When the boom of our syringe crane is drawn down, the plunger has to pull a wooden rocker with it. Something must sit on the plunger's neck and bear on top of that rocker. Datum: the plunger's axis, at the rocker's top face.

The neck has four ribs in a cross, each 1 mm thick and 7 mm over the pair. Above the datum 8.8 mm of it is free, ending at a thumb pad 16 mm across. The rocker is a flat disc of 25 mm. Boom plates pass on both sides, with 37 mm between their inner faces.

The pull is about 5 N when a pupil lifts the boom by hand, set by the drag of the pistons. A hard tug can exceed that, and the piece must not come off then. A pupil fits the piece by hand, with the syringe already complete, and no glue is allowed. 10,000 a year.

The thumb pad blocks the way from above, so the piece goes on from the side and then has to grip.

It is a 25 mm disc of 3 mm plywood, laser-cut, with a keyhole open to the rim. It covers the rocker's face and passes between the boom plates with 6 mm to spare on each side.

The throat is 5.9 mm wide. It lets the neck in across the diagonal of its ribs, about 5.6 mm, and holds it once the disc is turned. The round seat is 6.9 mm for ribs of 7 mm, so it wedges on their edges and resists the pull by friction.

If it slips, it slides up to the pad, which is wider than the seat and still catches it. The mouth flares by about 0.4 mm a side to help small hands.

The model, in build123d:

```python
"""Keeper. Tight on the plunger's neck, it pulls the rocker down; should it slip, the thumb pad catches it."""

from build123d import *

PLY = 3  # set to the measured thickness of each batch
LEAD_IN, LEAD_LENGTH = 0.6, 1.8  # at the mouth of a notch or keyhole
ROCKER_DISC = 25
KEYHOLE_THROAT = 5.9  # passes the plunger's neck only across its diagonal
KEYHOLE_GRIP = 0.1  # across the edges of the neck's ribs; one of the four stands free in the throat
NECK_SPAN = 7


def keyhole():
    """A tight seat for the plunger's neck, open to +X."""
    half, rim = KEYHOLE_THROAT / 2, ROCKER_DISC / 2
    flare = rim - LEAD_LENGTH
    with BuildSketch() as cut:
        Polygon((0, -half), (flare, -half), (rim, -half - LEAD_IN), (rim, half + LEAD_IN), (flare, half), (0, half), align=None)
        Circle((NECK_SPAN - KEYHOLE_GRIP) / 2)
    return cut.sketch


seat = keyhole()
with BuildPart() as keeper:
    with BuildSketch():
        Circle(ROCKER_DISC / 2)
        add(seat, mode=Mode.SUBTRACT)
    extrude(amount=PLY)

result = keeper.part
```
